This piece joins a robot's tool flange to the plate that carries an X-ray detector, and holds the two at a fixed angle. The flange is a 200 mm disc of aluminium 6061-T6 with an 80 mm bore. Six M12 screws with 18 mm heads sit on its 160 mm circle, and their heads must stay free.

From the flange's front face, the near face of the plate crosses the flange's axis at 284 mm, tilted by 25°. The plate is 12 mm thick and of the same alloy. Detector and plates weigh about 20 kg, centred 295 mm from the middle of the flange's front face. They can pull in any direction as the robot turns; allow three times their weight for hard braking. The scanner builder takes 800 a year.

The load can come from any side, so a round tube is the natural section. Both neighbours are 6061-T6, and a tube of the same alloy can be welded to them without screws or flanges of its own.

I make it as wide as the screws allow. Their heads begin 80 − 9 = 71 mm from the axis. A 130 mm tube ends at 65 mm and leaves 6 mm for the weld. With a 5 mm wall its section modulus is 59,100 mm³. Three times 20 kg on 295 mm gives about 174 Nm, or 3 MPa, which is far below what the alloy bears even beside a weld. The width is there for stiffness and a long weld, and the wall is easy to weld to thick plate.

One end is sawn square and the other at 25°. The axis is 284 mm long, and the sides run from 254 to 314 mm. Nothing else needs machining.

The model, in build123d:

```python
"""Tool tube."""

from build123d import *

FLANGE = 200
TOOL_FLANGE = 16
TOOL_TUBE, TOOL_WALL, TOOL_REACH, MITRE = 130, 5, 500, 25

long = TOOL_REACH - FLANGE - TOOL_FLANGE
with BuildPart() as tube:
    with BuildSketch():
        Circle(TOOL_TUBE / 2)
        Circle(TOOL_TUBE / 2 - TOOL_WALL, mode=Mode.SUBTRACT)
    extrude(amount=long + TOOL_TUBE)
    split(bisect_by=Plane((0, 0, long), z_dir=Vector(0, 0, 1).rotate(Axis.X, -MITRE)), keep=Keep.BOTTOM)

result = tube.part
```
